A 24 V AC coil has two live plug blades above its steel yoke. Until plastic is moulded round everything, something has to hold them upright and keep them and the winding's leads off the steel. Please design that piece.

Datum: the yoke's top face, on the axis of the plug's screw insert, which is 4 mm across. The yoke is 2.28 mm thick. It has two slots with round ends, 4.5 mm long in x and 2.9 mm wide, centred at x = 6, y = ±5.75.

The blades are 0.8 mm thick and stand at x = 6, y = ±5.5, with their 6.3 mm width in x. Their shoulders must sit 1.2 mm above the yoke. Below that, tails 2.2 mm wide go down through the slots. A lead, 1.2 x 0.5 mm, runs up the outer side of each tail and is soldered just above your piece. Hot nylon then flows round it under pressure. We build 30,000 coils a year.

The piece must insulate, survive soldering close by and the casing's hot nylon, and grip by itself. Flame-retardant glass-filled nylon does this, injection moulded in two halves parted under the plate.

A plate 1.2 mm thick sets the height of the blades' shoulders. At 6.8 x 19 mm it covers the yoke under both blades, reaches 3.1 mm beyond each lead, and stays 0.6 mm clear of the screw insert.

Two spigots fill the yoke's slots through their full 2.28 mm. They are 0.08 mm larger than the slots each way, so they press in and stay; a 0.2 mm chamfer leads them.

One opening in each spigot takes tail and lead together, with about 0.8 mm of nylon to the steel. It is 2.12 mm long for the 2.2 mm tail, so the blade is gripped too, while the lead has its own narrower bay.

CAD program (CadQuery, mm):

```python
"""Blade carrier. Holds the two live blades until the coil is moulded, and sleeves their tails and leads through the yoke."""

import math
import cadquery as cq

SEAM = 0.2
NUT_INSERT_L = 5
YOKE_T = 2.28
LEAD_W = 1.2
LEAD_T = 0.5
LEAD_SLOT_L, LEAD_SLOT_W = 4.5, 2.9  # they lie along the flux, to leave it iron
CARRIER_L, CARRIER_W, CARRIER_GRIP = 6.8, 19, 0.08
BLADE_T = 0.8
BLADE_ROOT = 3.8
TAIL_W = 2.2
POLES = [(6, -5.5), (6, 5.5)]
LEAD_SLOTS = [(x, y + math.copysign(LEAD_T / 2, y)) for x, y in POLES]  # each round a tail and its lead


def lead_sections():
    return (
        cq.Workplane("XY")
        .pushPoints([(x, y + math.copysign((BLADE_T + LEAD_T) / 2, y)) for x, y in POLES])
        .rect(LEAD_W, LEAD_T)
    )


carrier = (
    cq.Workplane("XY")
    .center(POLES[0][0], 0)
    .rect(CARRIER_L, CARRIER_W)
    .extrude(NUT_INSERT_L - BLADE_ROOT)
    .edges("|Z")
    .fillet(1)
)
sleeves = (
    cq.Workplane("XY")
    .pushPoints(LEAD_SLOTS)
    .slot2D(LEAD_SLOT_L + CARRIER_GRIP, LEAD_SLOT_W + CARRIER_GRIP)
    .extrude(-YOKE_T)
    .faces("<Z")
    .edges()
    .chamfer(SEAM)
)
leads = lead_sections().extrude(YOKE_T, both=True)
tails = (
    cq.Workplane("XY")
    .pushPoints(POLES)
    .rect(TAIL_W - CARRIER_GRIP, BLADE_T)
    .extrude(YOKE_T, both=True)
)

result = carrier.union(sleeves).cut(tails).cut(leads)
```
